Please design the plate that carries two linkage pivots on the side of a crawler's rear housing. There is one on each side, 24 a year in all, and it runs in dirty water.

Take the drive shaft's axis as datum, x forward and y up. The plate centres on a round boss of 31.96 mm there and lies on a flat seat with two M4 threads at (±22, 28). The pivots are 5.96 mm pins, 39 and 78 mm from the datum, both on a line 15 degrees above x. Their retaining clips sit 5.1 mm outside the seat. The links run on the pins' inner ends, with their middle 3.5 mm inside the seat. Each pin can load the plate with up to 500 N in its own plane, in any direction. The links turn on bushes of their own, so the pins need only be held.

Pins and clips leave a layer of 5.1 mm, so this is a flat 5 mm plate. 6061-T6, which yields at about 275 MPa, is enough. At 44 mm out the plate is about 36 mm deep, and 500 N on the far pin gives 500 × 31 / (5 × 36² / 6) = 14 MPa. The lead-ins leave 4.2 mm of a pin hole to bear, and the link pulls 6 mm from the plate's middle, which tilts the pin. If the plate alone resists that, pressure at the hole's edge reaches 500 / (6 × 4.2) + 500 × 6 / (6 × 4.2² / 6) = 190 MPa.

I mill the outline and bore all the holes in one clamping, because the distances between boss and pivots set the linkage's geometry. The 32 mm bore on the boss takes the load in the plane, and two M4 screws clamp the plate. The screws alone don't stop it turning: both pins together can turn it with 500 × (39 + 78) = 58.5 N·m, while the screws, at 2.8 kN each and a friction of 0.15, hold only 2 × 2800 × 0.15 × 35.6 = 30 N·m, and the play in their 4.5 mm holes would then let the far pin shift by up to 0.55 mm either way. So a stainless 4 × 10 mm dowel at (31, 27), 41.1 mm from the datum, takes the other 28.5 N·m, with 28.5 / 0.0411 = 690 N. This force acts at the seat, 2.5 mm from the plate's middle, and pressure at the edge of the dowel's hole reaches 690 / (4 × 4.2) + 690 × 2.5 / (4 × 4.2² / 6) = 188 MPa, below yield. The hole is reamed to 4.02 mm, so that the plate slides on. The dowel is pressed 5 mm deep into the housing and ends flush with the plate. For it I ask the designer of the housing's gear case for two pads at (±31, 27), because the same case serves both sides: each 9 mm across, level with the seat, and with a blind 4 mm hole bored in one clamping with the boss. The outline wraps the boss, the screws and the pins, and is hollowed underneath where nothing needs metal. Bore, pin holes and dowel hole have lead-ins at both faces, so the same plate goes on either side of the machine.

The part in build123d (millimetres):

```python
"""Cheek."""

from math import asin, atan2, cos, degrees, hypot, radians, sin
from build123d import *

LINK = 39
HOUSING_LEVEL = 15  # the links' slope at which the rear housing lies level
LINK_T = 5
LINK_END_R = 8
PIN_D = 6
LEAD = 0.4
CASE_BOSS_D = 32
CHEEK_SCREWS = [(-22, 28), (22, 28)]
CHEEK_DOWEL, DOWEL_HOLE = (31, 27), 4.02  # a 4 mm dowel in the housing keeps the plate from turning; reamed to slide on
CLEARANCE = {2: 2.4, 2.5: 2.9, 3: 3.4, 4: 4.5}


def polar(radius, angle, origin=(0, 0)):
    return origin[0] + radius * cos(radians(angle)), origin[1] + radius * sin(radians(angle))


def bearing_of(a, b):
    return degrees(atan2(b[1] - a[1], b[0] - a[0]))


def side_plane(z, way=1):
    """A face that looks to the right (or, with way -1, to the left), with the side view's X."""
    return Plane((0, 0, z), (1, 0, 0), (0, 0, way))


def strung(*circles):
    """The outline of a string laid anticlockwise round circles (x, y, r); a negative r is a hollow."""
    ends = []
    for (x0, y0, r0), (x1, y1, r1) in zip(circles, circles[1:] + circles[:1]):
        out = bearing_of((x0, y0), (x1, y1)) - 90 - degrees(asin((r1 - r0) / hypot(x1 - x0, y1 - y0)))
        ends.append((out, polar(r0, out, (x0, y0)), polar(r1, out, (x1, y1))))
    with BuildSketch() as sketch:
        with BuildLine():
            for (x, y, r), (before, _, start), (after, end, onward) in zip(circles, ends[-1:] + ends, ends):
                sweep = (after - before) % 360 if r > 0 else -((before - after) % 360)
                if r:
                    ThreePointArc(start, polar(r, before + sweep / 2, (x, y)), end)
                Line(end, onward)
        make_face()
    return sketch.sketch


def chamfered(section):
    """The points of a section whose corners are (r, z) or (r, z, chamfer)."""
    points = []
    for a, p, b in zip(section[-1:] + section, section, section[1:] + section[:1]):
        points += [polar(p[2], bearing_of(p, q), p) for q in (a, b)] if len(p) > 2 else [p]
    return points


def turned(section):
    """A half section on XZ, to revolve about Z."""
    with BuildSketch(Plane.XZ) as sketch:
        Polygon(*chamfered(list(section)), align=None)
    return sketch.sketch


def bore(face, spots, *steps, lead=0.0, point=False):
    """Stepped holes (diameter, depth) into a face, with a lead-in and, if drilled blind, the drill's point."""
    section, top = [(0, 0)], 0
    for d, depth in steps:
        section += [(d / 2 + lead, 0), (d / 2, -lead)] if lead and not top else [(d / 2, -top)]
        section.append((d / 2, -depth))
        top = depth
    with BuildPart() as tool:
        revolve(turned([*section, (0, -top - point * 0.3 * steps[-1][0])]), Axis.Z)
    with Locations(*[Location(face) * Pos(*spot) for spot in spots]):
        add(tool.part, mode=Mode.SUBTRACT)


def seat(face, spots, d, depth):
    """Through holes with a lead-in at both ends."""
    bore(face, spots, (d, depth), lead=LEAD)
    bore(Plane(face.origin - face.z_dir * depth, face.x_dir, -face.z_dir), [(x, -y) for x, y in spots], (d, depth / 2), lead=LEAD)


CHEEK_PINS = [polar(k * LINK, HOUSING_LEVEL) for k in (1, 2)]

top = side_plane(LINK_T)
with BuildPart() as cheek:
    extrude(strung((0, 0, 21), (44, -18, -20), (*CHEEK_PINS[1], LINK_END_R + 0.5), (48, 29, 10), (*CHEEK_SCREWS[0], 7)), LINK_T)
    seat(top, [(0, 0)], CASE_BOSS_D, LINK_T)
    seat(top, CHEEK_PINS, PIN_D, LINK_T)
    seat(top, [CHEEK_DOWEL], DOWEL_HOLE, LINK_T)
    bore(top, CHEEK_SCREWS, (CLEARANCE[4], LINK_T))

result = cheek.part
```
